- Carries the magnet ring of an outer-rotor motor on its shaft; 2.2 N m at peak, 3,180 rpm. Low inertia matters.
- Datum: front face of the rear bearing's inner ring, z = 0, front is +z.
- Shaft: 12-tooth spline, module 0.5, 6.22 mm over its tips; a shoulder stops the hub at z = 6.5.
- Magnet ring: steel, 65 mm bore, 67.8 mm outside, z = 2.0 to 15.3. Inside it 28 magnets, each 10.7° wide, from z = 4.5.
- Behind: the rear bearing. Its inner ring, 8.5 mm across, turns with the disc and stops against it; its outer ring, 16 mm across, is fixed and also ends at z = 0.
- Round that bearing: a fixed bearing boss, 19.4 mm across, up to z = -0.3; other fixed parts end at z = -1.5.
- In front: fixed cover from z = 1.55 beyond 18 mm radius; stator insulation from z = 1.86, out to 31.3 mm radius.
- Gearbox opening: 10.4 mm bore, z = 2.75 to 6.35. The hub passes it and should keep grease in.
- Surrounding ribs: 68.3 mm bore.
- 10,000 a year.

The disc must be light and fill an awkward gap between fixed parts, so it is die-cast in A380, with rim, hub and bore cut in one set-up.

The web is 1.5 mm thick, with six 16.5 mm windows that take out about 5 g. Its middle is dished forward by 1.2 mm, over the fixed bearing boss. Further out it runs 0.65 mm behind the fixed cover.

The rim fits inside the steel ring with 0.03 mm a side for the bond, and a lip stops the ring's rear end. On top of the rim stand 28 teeth, 1.1 mm wide and 1 mm high. The magnets leave 2.16° between them, about 1.2 mm, so the teeth space them without a fixture.

The hub is 10 mm across, which leaves a 0.2 mm gap in the gearbox opening to hold back grease. Its bore is reamed, then broached to the shaft's spline: the tips centre, the flanks drive.

CAD program (build123d, mm):

```python
"""Rotor disc. Here z = 0 is its rear face, 0.6 mm behind the brief's datum; front is +z."""

import math
from collections import namedtuple
from build123d import *

Gear = namedtuple("Gear", "module teeth shift backlash")
LEAD_IN = 0.3  # chamfer on seats and spigots
EDGE = 0.2  # broken edge
DRAFT = 3  # degrees, on die-cast lugs, ribs and bosses
SMALL_FILLET = 0.5
BOND_GAP = 0.03  # a side, between the rim and the steel ring
CASE_D = 78.5
SUN = Gear(0.5, 12, 0.5, 0.0)
GEAR_W = 8
SUN_W = 9
CARRIER_D = 32
POLES = 28
STATOR_D = 62.4
SHEET_T, SHEETS = 0.35, 30
STACK_H = SHEET_T * SHEETS
AIR_GAP = 0.3
MAGNET_T = 1
MAGNET_L = 10.5
YOKE_T = 1.4  # it carries half a pole's flux to each side
YOKE_BORE = STATOR_D + 2 * (AIR_GAP + MAGNET_T)
YOKE_D = YOKE_BORE + 2 * YOKE_T
DISC_T, DISC_LIP_T, DISC_EDGE, DISC_RIM_BORE = 1.5, 2.6, 0.8, 63.6
DISC_HUB_D, DISC_BOSS_D, DISC_BOSS_H, DISH_D, DISH_H = 10, 8.4, 0.6, 23, 1.2
WINDOWS, WINDOW_CIRCLE, WINDOW_D = 6, 44, 16.5
SPACER_W, SPACER_H = 1.1, 1
SPLINE_D = 6.2
SPLINE_BORE = 5.6
GEAR_Z = 26
STATOR_Z = 23.5
ROTOR_Z = 18.4
SUN_Z = GEAR_Z - (SUN_W - GEAR_W) / 2
COIL_Z = STATOR_Z + STACK_H / 2
MAGNET_Z = COIL_Z - MAGNET_L / 2
STANDING = (Align.CENTER, Align.CENTER, Align.MIN)


def polar(radius, angle):
    return radius * math.cos(math.radians(angle)), radius * math.sin(math.radians(angle))


def lean(height, angle=DRAFT):
    return height * math.tan(math.radians(angle))


def half_section(points):
    """The sketch that is revolved about z."""
    with BuildSketch(Plane.XZ) as section:
        Polygon(*[point[:2] for point in points], align=None)
        for radius, z, corner in (point for point in points if len(point) == 3):
            fillet(section.vertices().sort_by_distance((radius, z, 0))[0], corner)
    return section.sketch


def spokes(z, inner, outer, width, count, start=0):
    with BuildSketch(Plane.XY.offset(z)) as sketch:
        with PolarLocations((inner + outer) / 2, count, start):
            Rectangle(outer - inner, width)
    return sketch.sketch


def tip_radius(gear, addendum=1.0):
    return gear.module * (gear.teeth / 2 + gear.shift + addendum)


def flank(gear, addendum=1.0, dedendum=1.25):
    """One 20 degree involute from its foot to the tip, as (radius, degrees from the tooth's middle)."""
    pressure = math.radians(20)
    base = gear.module * gear.teeth / 2 * math.cos(pressure)
    half = (math.pi / 2 + 2 * gear.shift * math.tan(pressure) - gear.backlash / gear.module) / gear.teeth + math.tan(pressure) - pressure
    first, last = (math.sqrt(max((r / base) ** 2 - 1, 0)) for r in (tip_radius(gear, -dedendum), tip_radius(gear, addendum)))
    rolls = [math.sqrt(first**2 + (last**2 - first**2) * k / 4) for k in range(5)]
    return [(base * math.hypot(1, roll), math.degrees(half - roll + math.atan(roll))) for roll in rolls]


def gear_outline(gear, addendum=1.0, dedendum=1.25, start=0.0):
    """A spur gear with a tooth at the angle start."""
    points, root, pitch = flank(gear, addendum, dedendum), tip_radius(gear, -dedendum), 360 / gear.teeth
    (foot, foot_angle), (tip, tip_angle) = points[0], points[-1]
    with BuildSketch() as outline:
        with BuildLine():
            for middle in (start + k * pitch for k in range(gear.teeth)):
                for side in (-1, 1):
                    Spline(*[polar(radius, middle + side * angle) for radius, angle in points])
                    if foot > root + 0.001:
                        Line(polar(root, middle + side * foot_angle), polar(foot, middle + side * foot_angle))
                CenterArc((0, 0), tip, middle - tip_angle, 2 * tip_angle)
                CenterArc((0, 0), root, middle + foot_angle, pitch - 2 * foot_angle)
        make_face()
    return outline.sketch


DISC_SEAT_R, DISC_RIM_H = YOKE_BORE / 2 - BOND_GAP, MAGNET_Z - ROTOR_Z
DISC_HUB_R, DISC_HUB_H, DISC_BOSS_END, DISH_TOP = DISC_HUB_D / 2, SUN_Z - ROTOR_Z, DISH_H - DISC_BOSS_H, DISH_H + DISC_T
DISC_RIM = [(DISC_SEAT_R - LEAD_IN, DISC_RIM_H + SPACER_H), (DISC_SEAT_R, DISC_RIM_H + SPACER_H - LEAD_IN), (DISC_SEAT_R, DISC_LIP_T), (YOKE_D / 2, DISC_LIP_T), (YOKE_D / 2, DISC_EDGE)]
DISC_HUB = [(DISC_HUB_R - LEAD_IN, DISC_HUB_H), (DISC_HUB_R, DISC_HUB_H - LEAD_IN), (DISC_HUB_R, DISH_TOP)]
DISC_BACK = [(DISC_BOSS_D / 2, DISC_BOSS_END), (DISC_BOSS_D / 2 + DISC_BOSS_H, DISH_H), (DISH_D / 2 - DISH_H, DISH_H), (DISH_D / 2, 0), (YOKE_D / 2 - DISC_EDGE, 0)]
DISC_WEB = [(DISC_RIM_BORE / 2, DISC_RIM_H + SPACER_H), (DISC_RIM_BORE / 2 - 0.3, DISC_T, SMALL_FILLET), ((DISH_D + DISC_T) / 2, DISC_T), ((DISH_D + DISC_T) / 2 - DISH_H, DISH_TOP)]
SPLINE_ADDENDUM = (SPLINE_D / 2 - tip_radius(SUN, 0)) / SUN.module
DISC_SECTION = [(0, DISC_BOSS_END), *DISC_BACK, *DISC_RIM[::-1], *DISC_WEB, *DISC_HUB[::-1], (0, DISC_HUB_H)]


def rotor_disc_body(section):
    """The windowed disc with its hub, and a rim whose teeth space the magnets."""
    with BuildPart() as disc:
        extrude(spokes(DISC_RIM_H, STATOR_D / 2, CASE_D / 2, SPACER_W, POLES, 180 / POLES), SPACER_H, taper=DRAFT)
        Cylinder(CASE_D / 2 + 1, 2 * DISC_RIM_H)
        Cylinder(CARRIER_D / 2, 4 * DISC_HUB_H)
        revolve(half_section(section), Axis.Z, mode=Mode.INTERSECT)
        with PolarLocations(WINDOW_CIRCLE / 2, WINDOWS):
            Cone(WINDOW_D / 2, WINDOW_D / 2 + lean(DISC_T, 8), DISC_T, align=STANDING, mode=Mode.SUBTRACT)
    return disc.part


with BuildPart() as disc:
    add(rotor_disc_body(DISC_SECTION))
    extrude(gear_outline(SUN, SPLINE_ADDENDUM), DISC_HUB_H, both=True, mode=Mode.SUBTRACT)
    with Locations((0, 0, DISC_HUB_H)):
        CounterSinkHole(SPLINE_BORE / 2, SPLINE_D / 2 + EDGE / 2, counter_sink_angle=90)

result = disc.part
```
